- Joins a satellite antenna to the top of its mast on a spraying drone.
- Mast: a 6 mm round rod, upright, bonded in from below.
- Antenna: 84 mm across, 45 g, flat underneath, held by double-sided tape. Its lead leaves the underside 34 mm from the mast's axis and must stay clear.
- The antenna's underside lies 2 to 10 mm above the rod's end, square to the rod.
- Worst load: a landing at three times gravity, 1.3 N, besides constant rotor vibration.
- Fertiliser mist and daily washing.
- Two per drone, 800 a year.

The load is tiny; what counts is bond area and squareness. Turning gives both the bore and the tape face in line with one axis, and 800 a year doesn't justify a mould. Anodised 6061 resists the fertiliser.

The plate is 36 mm across, which gives the tape about 1,000 mm² and still leaves 16 mm to the lead's centre. It is 2 mm thick at the rim and thickens slightly toward the neck, where a 1 mm radius eases the corner that vibration works on.

Below it a 10 mm neck has a 6.1 mm bore, 9 mm deep: 0.05 mm of adhesive all round and about 170 mm² of bond. The bore is blind, so 3 mm of metal stays under the tape and the rod stops at a fixed height.

The part in build123d (millimetres):

```python
"""Mast dish, upright. z = 0 is the neck's lower end; the rod ends at z = 9 and the tape face is z = 12."""

import math
from build123d import *

LEAD_IN = 0.5
MAST_D = 6
DISH_D, DISH_T, DISH_H, DISH_NECK_D, DISH_SEAT = 36, 2, 12, 10, 9
CUT = Mode.SUBTRACT


def sin(a):
    return math.sin(math.radians(a))


def tan(a):
    return math.tan(math.radians(a))


def outline(corners):
    """A sketch from corners (u, v), or (u, v, radius) where they are rounded."""
    points, joints, edges = [Vector(c[0], c[1]) for c in corners], [], []
    for k, (p, c) in enumerate(zip(points, corners)):
        a, b, r = (points[k - 1] - p).normalized(), (points[(k + 1) % len(points)] - p).normalized(), c[2] if len(c) > 2 else 0
        half = a.get_angle(b) / 2
        joints.append((p + a * (r / tan(half)), p + (a + b).normalized() * (r / sin(half) - r), p + b * (r / tan(half))) if r else (p,))
    for this, following in zip(joints, joints[1:] + joints[:1]):
        if len(this) == 3:
            edges.append(Edge.make_three_point_arc(*this))
        if (following[0] - this[-1]).length > 1e-6:
            edges.append(Edge.make_line(this[-1], following[0]))
    face = Face(Wire(edges))
    return face if face.normal_at().Z > 0 else -face


def spin(profile, at=Location(), mode=Mode.ADD):
    """Revolves corners (radius, height) about the z axis of a place."""
    revolve(at * (Plane.XZ * outline(profile)), Axis(at.position, Plane(at).z_dir), mode=mode)


def rod(d, start, end, mode=Mode.ADD, end_d=None):
    """A round boss or hole from one point to another; with end_d it has draft."""
    way = Vector(end) - Vector(start)
    plane = Plane(start, z_dir=way)
    add(Solid.make_cone(d / 2, end_d / 2, way.length, plane) if end_d else Solid.make_cylinder(d / 2, way.length, plane), mode=mode)


r, neck = DISH_D / 2, DISH_NECK_D / 2
with BuildPart() as part:
    spin([(0, 0), (neck - LEAD_IN, 0), (neck, LEAD_IN), (neck, DISH_H - DISH_T - 1, 1), (r, DISH_H - DISH_T), (r, DISH_H), (0, DISH_H)])
    rod(MAST_D + 0.1, (0, 0, 0), (0, 0, DISH_SEAT), CUT)

result = part.part
```
